Two identical finger buttons on a pipette controller, 60,000 a year in all, each slide 6 mm to move a valve stem and trip a microswitch. With x forward along the axis from the front of the button's flange, y up and z to the right, the housing has a 16.5 mm opening behind which a bulkhead, from x 0.1 to 1.4, stops the returning button and offers a 2.4 mm keyway at the top; the stem's 3.1 mm end, with a flat 1.1 mm off its axis on the right (+z) side, reaches from x 15 to 18.7 beyond a 10 mm collar; and the switch plunger's tip, at (-10.9, 0.5, -8.2), must go down 0.8 mm by 1.9 mm of travel and never more than 2 mm. A fixed rib above the plunger, from x -16.4 to -8.4 with its underside at y 2.1, backs whatever presses it. A plate edge at x -7.2, from z 3.7 to 5.2, takes the button at full travel under a 20 N push, and the face is wiped with 70% ethanol.

The button is a hollow polypropylene moulding with side walls of about 1.5 mm and a front 2.2 to 3 mm thick, and it combines guide, stops and switch cam.

A 19 mm flange rests on the bulkhead when released and meets the plate edge after 6 mm. They touch over about 10 mm², so 20 N gives 2 MPa.

The stem's orientation matters, so it is keyed twice. A 2 mm key on the button runs in the bulkhead, and is 7.5 mm long so that it is still engaged at full travel. Inside, a boss has a flatted hole 0.08 mm smaller than the stem's end, which holds it by a light press.

A finger reaches 9.8 mm back from the flange, 0.2 mm under the fixed rib at its root and, with the draft, 0.3 mm at its tip. Its sloping underside, 2.6 mm in 4.4 mm, touches the plunger at about 0.55 mm of travel and has pushed it 0.8 mm down at 1.9 mm, if the finger doesn't rise. The flat beyond the slope limits the plunger to 1.6 mm.

But the button's play in the bulkhead lets the finger rise about 0.25 mm before the rib backs it, and the 0.8 mm then comes only at about 2.3 mm of travel. That misses the 1.9 mm. The slope must lie 0.5 mm further back, which brings it to about 1.8 mm at worst; the finger then still clears the released plunger, and the flat's limit stays.

The front is dished by 0.8 mm for the fingertip.

The model, in CadQuery:

```python
"""Button."""

import cadquery as cq

DRAFT = 0.6
KEY = 0.35  # a shaft's flat lies this share of its diameter off the axis
BUTTON_D = 16
BUTTON_L = 22
DISH = 0.8
TRAVEL = 6
FLANGE_R, FLANGE_T, BUTTON_FLOOR, BUTTON_BOSS, BUTTON_KEY = 9.5, 1.2, 19, 15, 2
SHANK_D = 3.1


def turned(*profile):
    """A profile of (length, radius) about X."""
    return cq.Workplane("XY").polyline(profile).close().revolve(360, (0, 0, 0), (1, 0, 0))


def flatted(workplane, d):
    flat = KEY * d
    half = ((d / 2) ** 2 - flat**2) ** 0.5
    return workplane.moveTo(-half, flat).threePointArc((0, -d / 2), (half, flat)).close()


r, dish = BUTTON_D / 2, (5.8**2 + DISH**2) / (2 * DISH)
button = turned((-FLANGE_T, r - 1.35), (-FLANGE_T, FLANGE_R), (0, FLANGE_R), (0, r + 0.1), (BUTTON_L, r - 0.1), (BUTTON_L, 0), (BUTTON_BOSS, 0),
                (BUTTON_BOSS, 3.3), (BUTTON_FLOOR, 3.4), (BUTTON_FLOOR, r - 1.55))
button = button.edges(">X").fillet(2)
button = button.cut(cq.Workplane("YZ", origin=(BUTTON_L - DISH + dish, 0, 0)).sphere(dish))

socket = flatted(cq.Workplane("YZ", origin=(BUTTON_BOSS, 0, 0)), SHANK_D - 0.08).extrude(BUTTON_FLOOR - BUTTON_BOSS)
button = button.cut(socket)

# this finger works the switch
finger = cq.Workplane("ZY", origin=(-FLANGE_T, 0, 0)).center(-r, 0.4).rect(2.4, 3).extrude(9.8, taper=DRAFT)
button = button.union(finger)

# the key runs in the bulkhead
key = cq.Workplane("YZ").center(r + 0.4, 0).rect(BUTTON_KEY, BUTTON_KEY).extrude(TRAVEL + 1.5, taper=DRAFT)
button = button.union(key)

bevel = (
    cq.Workplane("XY", origin=(0, 0, -r))
    .polyline([(-11.5, 1.3), (-11.5, -1.3), (-7.1, -1.3)])
    .close()
    .extrude(2, both=True)
)
button = button.cut(bevel)

result = button
```
